In the head of a soldering robot, a ball screw raises and lowers a turning shaft that carries the iron. Design the slide that links shaft, screw and guide.

- Datum: shaft axis x = y = 0, y backward; z from the upper face of the shaft's bearings.
- Bearings: two 6900 (10 x 22 x 6), stacked downward from z = 0. A retainer plate on top has M3 screws on a 20.5 square.
- Ball nut: axis at x = 26, y = 30, body 24, flange on z = 0, four M4 screws on a circle of 32, at 30° to either side of the x direction.
- Guide block: face at y = 37, centre x = -30, z = 4, M3 threads 25 across and 20 high.
- Sensor flag on z = 0: M3 at x = 21 and 28, y = 2.
- Buffer with M4 stud at x = 34, y = -10.5, its free end at z = -26, 12 long.
- Upper buffer, 12 across, fixed to the head: it stops the slide at x = -30, y = 30, on a face at z = 20.
- Room: x = ±50, y = -20 to 53, its front corners cut off by 12 x 45°.
- Peak drive force 120 N, 400 mm/s. 300 a year.

Shaft, nut and guide stand at three corners of a triangle, and the peak 120 N passes between them. A single block of 6061-T6, milled and anodised, keeps their axes parallel because both bores and the guide's face are made in one clamping. Sideways the face leaves the slide free to tilt by the 0.4 mm play of the block's screws, so these are tightened last, when shaft and ball screw are in place and square it.

The plate is 14 mm thick: 12 mm for the two bearings and a 2 mm lip with a 19 mm opening under them. The seat is bored to 21.99 mm, a light press on the outer rings, and the retainer closes it from above. The nut's body drops into a 24 mm bore, with its screws threaded through the plate.

At the guide a web 10 mm thick and 32 mm wide rises 20 mm above the plate, so that all four block screws find a face. Their heads are sunk at least 5 mm. A broad neck joins web and plate, with 6 mm radii in the hollows that an end mill can follow. Threads for flag and buffer go directly into the plate.

CAD program (build123d, mm):

```python
"""Z carriage. The brief's z = 0 lies at z = 203 here."""

import math
from build123d import *

FLAG_T = 0.76
PANEL = 1.9
PITCH = {2: 0.4, 3: 0.5, 4: 0.7, 5: 0.8, 6: 1, 8: 1.25}
CLEARANCE = {2: 2.4, 3: 3.4, 4: 4.5, 5: 5.5, 6: 6.6, 8: 9}
COUNTERBORE = {3: 6, 4: 8, 5: 10, 6: 11}
BEARINGS = {685: (5, 11, 5), 686: (6, 13, 5), 688: (8, 16, 5), 6900: (10, 22, 6), 6804: (20, 32, 7)}
BLOCKS = {12: (27, 35, 13, 20, 15), 15: (32, 42, 16, 25, 20)}  # mini block: width, length, top, holes across and along
BEARING_PRESS = 0.01
BLOCK_SCREW_Z = 23
FLAG_HOLES = (6, 13)
BEAM_PAD = 2
PLATE_FRONT = 53
TOP_Z = (248, 262)
RETAINER_HOLES = 20.5
RETAINER_T = PANEL
Z_RAIL_X = -30
Z_BLOCK_Z = 207
Z_CARRIAGE_Z, Z_WEB_X, Z_WEB_T, Z_WEB_TOP = (189, 203), (-46, -14), 10, 223
Z_NOSE, Z_NUT_LUG, Z_CORNER, Z_NECK_X, Z_NECK_R = (14, 15), (47, 46), 7, (-26, -3, 6), 6  # outline of the Z carriage
Z_SCREW_AT = (26, 30)
Z_NUT_D = 24
Z_NUT_CIRCLE = 32
Z_NUT_FLANGE = 10
Z_SENSOR_AT = (34, 253)
Z_FLAG_Y = 2
Z_BUFFER_LOW, Z_BUFFER_HIGH = (34, -10.5), (Z_RAIL_X, 30)
TURNS = {"+Z": Rot(0, 0, 0), "-Z": Rot(180, 0, 0), "-Y": Rot(90, 0, 0), "+Y": Rot(-90, 0, 0), "+X": Rot(0, 90, 0), "-X": Rot(0, -90, 0)}


def spot(way, level, point):
    """A place on the face that looks along way; point gives the other two coordinates in the order x, y, z."""
    at = list(point)
    at.insert("XYZ".index(way[1]), level)
    return Pos(*at) * TURNS[way]


def spots(way, level, points):
    return [spot(way, level, point) for point in points]


def grid(us, vs):
    return [(u, v) for u in us for v in vs]


def pair(half, middle=0):
    return (middle - half, middle + half)


def corners(width, height, middle=(0, 0)):
    return grid(pair(width / 2, middle[0]), pair(height / 2, middle[1]))


def polar(radius, angles):
    return [(radius * math.cos(math.radians(a)), radius * math.sin(math.radians(a))) for a in angles]


def within(frames, places):
    return [frame * place for frame in frames for place in places]


def block_screws(size, level):
    return spots("+Z", level, corners(*BLOCKS[size][3:]))


def housing_seat(number):
    _, outside, width = BEARINGS[number]
    return outside - BEARING_PRESS, width


FLAG_SCREWS = spots("-Y", -FLAG_T, [(-x, 0) for x in FLAG_HOLES])
SHAFT_RETAINER = Pos(0, 0, Z_CARRIAGE_Z[1])
RETAINER_SCREWS = spots("+Z", RETAINER_T, corners(RETAINER_HOLES, RETAINER_HOLES))
Z_BLOCK = spot("-Y", PLATE_FRONT, (Z_RAIL_X, Z_BLOCK_Z))
Z_BLOCK_SCREWS = within([Z_BLOCK], block_screws(15, BLOCK_SCREW_Z - BEAM_PAD))
Z_NUT = Pos(*Z_SCREW_AT, Z_CARRIAGE_Z[1])
Z_NUT_HOLES = spots("+Z", Z_NUT_FLANGE, polar(Z_NUT_CIRCLE / 2, (30, 150, 210, 330)))
Z_FLAG = Pos(Z_SENSOR_AT[0], Z_FLAG_Y, Z_CARRIAGE_Z[1]) * TURNS["+Y"]
Z_STOPS = [spot("-Z", TOP_Z[0], Z_BUFFER_HIGH), spot("-Z", Z_CARRIAGE_Z[0], Z_BUFFER_LOW)]
BELOW = (Align.CENTER, Align.CENTER, Align.MAX)
CUT = Mode.SUBTRACT


def plane_y(y):
    """Sketch plane (x, z) at y; it looks forward."""
    return Plane.XZ.offset(-y)


def patch(us, vs, radius=0, mode=Mode.ADD):
    """A rectangle of the sketch between two values each way."""
    size = abs(us[1] - us[0]), abs(vs[1] - vs[0])
    with Locations((sum(us) / 2, sum(vs) / 2)):
        if radius:
            RectangleRounded(*size, radius, mode=mode)
        else:
            Rectangle(*size, mode=mode)


def turned(profile, mode=Mode.ADD):
    """Revolves a closed profile of (diameter, z) about z."""
    with BuildSketch(Plane.XZ) as section:
        Polygon(*[(d / 2, z) for d, z in profile], align=None)
    revolve(section.sketch, Axis.Z, mode=mode)


def stepped(start, steps, mode=Mode.ADD):
    """A shaft or bore on z from start, through steps of (diameter, z at which it ends)."""
    levels = [start, *(z for _, z in steps)]
    turned([(0, start), *((d, z) for k, (d, _) in enumerate(steps) for z in levels[k:k + 2]), (0, levels[-1])], mode)


def drill(places, d, depth, start=0):
    """Holes down from each place, beginning start below it. Through threads are drawn so, at their major diameter."""
    with Locations(*within(places, [Pos(0, 0, -start)])):
        Cylinder(d / 2, depth, align=BELOW, mode=CUT)


def clear(places, thread, depth):
    drill(places, CLEARANCE[thread], depth)


def counterbore(places, thread, depth, sink):
    clear(places, thread, depth)
    drill(places, COUNTERBORE[thread], sink, -sink)


def tap(places, thread, depth, start=0):
    """Blind threads, drilled three pitches deeper."""
    drill(places, thread, depth, start)
    drill(places, thread - PITCH[thread], depth + 3 * PITCH[thread], start)


def round_off(sketch, points, radius):
    """Rounds the sketch's corners that lie nearest these points."""
    fillet([sketch.vertices().sort_by_distance((*p, 0))[0] for p in points], radius)


(low, top), (seat, width), back = Z_CARRIAGE_Z, housing_seat(6900), PLATE_FRONT - BLOCKS[15][2]
with BuildPart() as part:
    with BuildSketch(Plane.XY.offset(low)) as outline:
        (left, half), (right, rear) = Z_NOSE, Z_NUT_LUG
        hollows = [(Z_NECK_X[1], back), (Z_NECK_X[0], back - Z_WEB_T), (-left, half)]
        Polygon((-left, -half), (right - Z_CORNER, -half), (right, Z_CORNER - half), (right, rear), (Z_NECK_X[2], rear), hollows[0],
                (Z_WEB_X[0], back), (Z_WEB_X[0], back - Z_WEB_T), *hollows[1:], align=None)
        round_off(outline, hollows, Z_NECK_R)
    extrude(amount=top - low)
    with BuildSketch(plane_y(back)):  # web on a mini block 15
        patch(Z_WEB_X, (low, Z_WEB_TOP))
    extrude(amount=Z_WEB_T)
    stepped(low, [(round(seat) - 3, top - 2 * width), (seat, top)], CUT)  # seat for two 6900
    tap(within([SHAFT_RETAINER], RETAINER_SCREWS), 3, 10, RETAINER_T)
    drill([Z_NUT], Z_NUT_D, top - low)
    drill(within([Z_NUT], Z_NUT_HOLES), 4, top - low, Z_NUT_FLANGE)
    counterbore(Z_BLOCK_SCREWS, 3, Z_WEB_T / 2, 2 * Z_WEB_T)
    tap(within([Z_FLAG], FLAG_SCREWS), 3, 7, FLAG_T)
    tap(Z_STOPS[1:], 4, 6)

result = part.part
```
